The folding foot of a table tennis robot must stay locked while the robot hangs on a table. Design the catch that locks it. All positions are from the catch's own pivot axis.

- Pivot: a 6 mm pin across a recess 93.5 mm wide, whose rear wall is 9 mm behind the axis.
- Folded strut: when the robot is put away, a strut 89 mm wide lies in the middle of the recess, 7 to 20 mm in front of the axis. The catch must clear it.
- Held piece: a steel leg 93 mm wide and 2 mm thick. Its outer face is 25 mm in front of the axis and its end 3 mm below. It swings in from the front and must lock by itself.
- Load: the leg pulls forward with 148 N in all.
- The table's underside can come down to 2.4 mm above the axis in front of the leg.
- A torsion spring on the pin closes the catch with 0.04 N m, pressing about 15 mm above the axis.
- One finger releases it, without tools.
- Damp rooms occur. Yearly need: 5,000.

Two hooks, one at each end of the leg, share the 148 N and leave the middle of the recess free. A cross bar joins them, so one finger opens both. The whole is one laser-cut blank of 1.5 mm mild steel with both hooks bent up, then painted.

The bar runs from 7 to 20 mm above the pivot. The spring presses on it there, and it rests on the rear wall when closed.

Each hook reaches 4.5 mm up over the leg. Its top is 1.5 mm above the axis, 0.9 under the thickest table. The nose slopes, so the leg pushes it down and snaps in. Turning 13° lowers the catch by 25 x sin 13° = 5.6 mm, which frees the leg; the hook's tail then meets the wall.

The leg's end bears 3 mm below the pivot, so its pull tends to close the latch. At 74 N the hook's arm, 7.3 mm deep, sees about 30 MPa.

CAD program (FreeCAD, mm):

```python
"""Foot latch. Its two hooks snap over the leg of the foot's leaf, which the table would otherwise fold up; a finger presses a nose down to let it go."""

import math
import FreeCAD as App
import Part
from FreeCAD import Vector

RIB_DRAFT = 0.6
RECESS_Y = -156
PIVOT_Z = 173
PIN_HOLE = 6.2
FOOT_Y = -168
FOOT_Z = 209
LEAF_REACH = 22
LEAF_DROP = 41
LATCH_Y, LATCH_Z, LATCH_T, LATCH_HALF, LATCH_EYE, LATCH_BAR, LATCH_CATCH, LATCH_OPEN = -165, 171, 1.5, 46.4, 6, (7, 20), 4.5, 13


def tan(angle):
    return math.tan(math.radians(angle))


def lean(height, draft=RIB_DRAFT):
    """How far a drafted face moves over that height."""
    return height * tan(draft)


def rounded_block(half, back, radius):
    """A block as high as the cross bar, from the hooks to the back, with its two upright back edges rounded."""
    low, high = LATCH_BAR
    block = Part.makeBox(2 * half, back - LATCH_EYE, high - low, Vector(-half, LATCH_EYE, low))
    edges = [e for e in block.Edges if e.BoundBox.ZLength > 1 and e.CenterOfMass.y > back - 0.01]
    return block.makeFillet(radius, edges)


def recess_back(z):
    return RECESS_Y - lean(PIVOT_Z - z)


LATCH_BACK = recess_back(LATCH_Z + LATCH_BAR[0]) - LATCH_Y - 0.02  # the cross bar's back: it rests on the wall of the recess


def latch_hook():
    """A hook's outline round the pivot. Its nose stays under the thickest table top, and its tail meets the wall when it is open."""
    face, edge, top = FOOT_Y - LEAF_REACH - LATCH_Y - 0.15, FOOT_Z - LEAF_DROP - LATCH_Z, LATCH_BAR[1]
    tail = (LATCH_EYE - (recess_back(LATCH_Z - 12) - LATCH_Y - 0.02) / math.cos(math.radians(LATCH_OPEN))) / tan(LATCH_OPEN)
    return [(LATCH_EYE, top), (0, top), (-13, edge - 0.4), (face, edge - 0.4), (face, edge + LATCH_CATCH), (face - 2, edge + LATCH_CATCH), (face - 9, edge - 3),
            (face - 9, edge - 7), (LATCH_EYE, tail)]


bar = rounded_block(LATCH_HALF, LATCH_BACK, 2 * LATCH_T).cut(rounded_block(LATCH_HALF - LATCH_T, LATCH_BACK - LATCH_T, LATCH_T))

hooks = []
for x in (LATCH_HALF - LATCH_T, -LATCH_HALF):
    points = [Vector(x, y, z) for y, z in latch_hook()]
    hooks.append(Part.Face(Part.makePolygon(points + points[:1])).extrude(Vector(LATCH_T, 0, 0)))

latch = bar.multiFuse(hooks)
latch = latch.cut(Part.makeCylinder(PIN_HOLE / 2, 100, Vector(-50, 0, 0), Vector(1, 0, 0)))

result = latch.removeSplitter()
Part.show(result)
```
